Please design the cover that closes a mini servo from below and holds its circuit board. Sizes are in mm from the middle of the servo's underside, with x towards the output.

- The body sits on it at z 4.4, with an outline of 23×12. Two lips on the body, 10.14 apart over their outsides, hang down to z 2.3 between x 4.65 and 9.6. From x 7.3 on they curve inwards, with an outside radius of 3.37 about y ±1.7.
- The board is 21.1×9.9×0.8 with R3.3 corners, on a 0.2 film. It must stay just under the lips.
- The motor's end cap, Ø11.8, reaches down to z 3.6 at x −5.1.
- Four M1.2 screws come from below on 21×9.8. Their heads, Ø2×0.7, may not stand out.
- A soft grommet, 4.4 wide and 2.2 high, sits in the output end with its top at z 4.4.

The servo passes through a 23.4×12.4 opening and is used dry. We need 10,000 a year.

The lips and the board set the floor. From z 2.3 I take 0.2 mm of gap, 0.8 of board and 0.2 of film, which leaves 1.1 mm.

It is milled from 6061-T6 and anodised: tray and outside from above, then the screw reliefs from below. The tray is 21.4 x 10.2 mm. That gives the board 0.15 mm all round and lets the lips locate the body with 0.03 mm a side. Its corners have a radius of 3.4 mm, which leaves about 0.47 mm of metal between the tray and each screw hole.

Reliefs 0.8 mm deep sink the 0.7 mm heads. The room for the motor's cap is 12.1 mm across, wider than the case, so it would break through the sides in a thin edge. A 3.4 mm window on each side removes that edge. The grommet's notch is open at the top, so the grommet drops in with its lead on, and the body then closes it.

The part in OpenSCAD (millimetres):

```openscad
// Bottom cover.

$fn = 96;

MOTOR_X = -5.1;
LENGTH = 23;
WIDTH = 12;
CORNER_R = 0.8;
SEAM_Z = 4.4;
EDGE = 0.1;
SCREW_HOLE_D = 1.3;
SCREW_PITCH = [21, 9.8];
WINDOW_W = 3.4;
FLOOR_T = 1.1;
FOOT_CHAMFER = 0.3;
RELIEF_R = 1.5;
RELIEF_H = 0.8;
TRAY_L = 21.4;
TRAY_W = 10.2;
TRAY_R = 3.4;
CAP_ROOM_D = 12.1;
CAP_ROOM_Z = 3.5;
GROMMET_W = 4.4;
GROMMET_H = 2.2;
GROMMET_WAIST = 1;
GROMMET_X = LENGTH / 2 - GROMMET_WAIST / 2;
eps = 0.01;

function corners(pitch) =
    [for (s = [[-1, -1], [1, -1], [1, 1], [-1, 1]]) [s.x * pitch.x / 2, s.y * pitch.y / 2]];

module rounded_rectangle(length, width, r) {
    offset(r = r)
        square([length - 2 * r, width - 2 * r], center = true);
}

module blank() {
    hull()
        for (p = corners([LENGTH - 2 * CORNER_R, WIDTH - 2 * CORNER_R]))
            translate(p) {
                cylinder(h = FOOT_CHAMFER, r1 = CORNER_R - FOOT_CHAMFER, r2 = CORNER_R);
                translate([0, 0, SEAM_Z - EDGE])
                    cylinder(h = EDGE, r1 = CORNER_R, r2 = CORNER_R - EDGE);
            }
}

difference() {
    blank();

    // Reliefs for the screw heads
    for (p = corners([for (pitch = SCREW_PITCH) pitch + 2 * RELIEF_R]))
        translate([p.x, p.y, -eps])
            linear_extrude(RELIEF_H + eps)
                rounded_rectangle(4 * RELIEF_R, 4 * RELIEF_R, RELIEF_R);
    for (p = corners(SCREW_PITCH))
        translate([p.x, p.y, -eps])
            cylinder(h = SEAM_Z + 2 * eps, d = SCREW_HOLE_D);

    // Tray for the board
    translate([0, 0, FLOOR_T])
        linear_extrude(SEAM_Z)
            rounded_rectangle(TRAY_L, TRAY_W, TRAY_R);

    // Room for the motor's brush cap, with a window through each side
    translate([MOTOR_X, 0, CAP_ROOM_Z]) {
        cylinder(h = SEAM_Z, d = CAP_ROOM_D);
        translate([-WINDOW_W / 2, -WIDTH, 0])
            cube([WINDOW_W, 2 * WIDTH, SEAM_Z]);
    }

    // Notch for the grommet
    translate([GROMMET_X - 2 * GROMMET_WAIST, -GROMMET_W / 2, SEAM_Z - GROMMET_H])
        cube([4 * GROMMET_WAIST, GROMMET_W, GROMMET_H + eps]);
}
```
